Design the link between a robot thumb's servo and its plastic tip; 200 a year, worn under a silicone glove.

Datum: the servo's axis, with z along the thumb and x toward its back. The servo's flange is 9 mm across and has two M2 threads 5 mm apart; the flange can be set at any angle. The tip has a slot 3.8 mm wide and is held by two 2 mm cross pins, at x = 2, z = −19 and at x = −1.8, z = −22.2. Around the first pin the tip's sides lie 3 mm toward the back and 6.8 mm toward the palm, and the slot's floor is 8 mm further out. Tip and link are to be one rigid piece.

The servo peaks at 0.5 N m. The thumb ends 49 mm from the axis, so that is about 10 N there. A second servo with the same peak swings the whole thumb sideways, along the first one's axis. With the thumb fully curled, its end is only 19 mm from the swing axis, so that is about 26 N there.

The link is flat, so I cut it from 2.5 mm stainless steel 304. It needs no coating under the glove, and the laser cuts outline and holes together.

A 10.4 mm disc covers the flange. At peak torque its two screws, 5 mm apart, each take 0.5/0.005 = 100 N. Two tapered arms run from the disc to the two pins and merge into one blade. About 5 mm from the axis the blade is roughly 7 mm wide, so 450 N mm gives 450/(2.5 × 7²/6) = 22 MPa.

The sideways load sets the sheet's thickness: 26 N on 44 mm is about 1160 N mm. In a 1.5 mm sheet that gives 1160/(7 × 1.5²/6) = 440 MPa, twice the 210 MPa or so at which 304 stays bent. In 2.5 mm it gives 1160/(7 × 2.5²/6) = 160 MPa, and the sheet still enters the 3.8 mm slot.

Round each pin the metal has a radius of 2.6 mm, which keeps it inside the tip's sides and short of the slot's floor. The pin holes are 2.2 mm: the pins locate the tip, and epoxy in the slot takes up the play. The screw holes are turned 30° from the thumb's length.

The model, in CadQuery:

```python
"""Thumb bone."""

import math
import cadquery as cq

HUB_SCREWS = [(0, 2.5), (0, -2.5)]
BONE_T = 2.5  # the sideways load bends the sheet across this
BONE_HUB = 5.2
BONE_EYE = 2.3
HUB_TURN = 30
FINGER_PIN = 2
TIP_PIN = (-3.8, -3.2)
THUMB_JOINT = (2, -19)


def sin(degrees):
    return math.sin(math.radians(degrees))


def cos(degrees):
    return math.cos(math.radians(degrees))


def lever(a, b, radius_a, radius_b):
    """Two round ends and the tangents between them."""
    dx, dz = b[0] - a[0], b[1] - a[1]
    along = math.degrees(math.atan2(dz, dx))
    lean = math.degrees(math.acos((radius_a - radius_b) / math.hypot(dx, dz)))

    def rim(centre, radius, angle):
        return (centre[0] + radius * cos(angle), centre[1] + radius * sin(angle))

    return (
        cq.Workplane("XZ")
        .moveTo(*rim(a, radius_a, along + lean))
        .threePointArc(rim(a, radius_a, along + 180), rim(a, radius_a, along - lean))
        .lineTo(*rim(b, radius_b, along - lean))
        .threePointArc(rim(b, radius_b, along), rim(b, radius_b, along + lean))
        .close()
        .extrude(BONE_T / 2, both=True)
    )


def holes(centres, diameter):
    return cq.Workplane("XZ").pushPoints(centres).circle(diameter / 2).extrude(BONE_T, both=True)


HUB_HOLES = [(z * sin(HUB_TURN), z * cos(HUB_TURN)) for _, z in HUB_SCREWS]


def make_thumb_bone():
    pins = [THUMB_JOINT, tuple(a + b for a, b in zip(THUMB_JOINT, TIP_PIN))]
    bone = cq.Workplane("XZ").circle(BONE_HUB).extrude(BONE_T / 2, both=True)
    for pin in pins:
        bone = bone.union(lever((0, 0), pin, 3.6, BONE_EYE + 0.3))
    return bone.cut(holes(HUB_HOLES, 2.2)).cut(holes(pins, FINGER_PIN + 0.2))


result = make_thumb_bone()
```
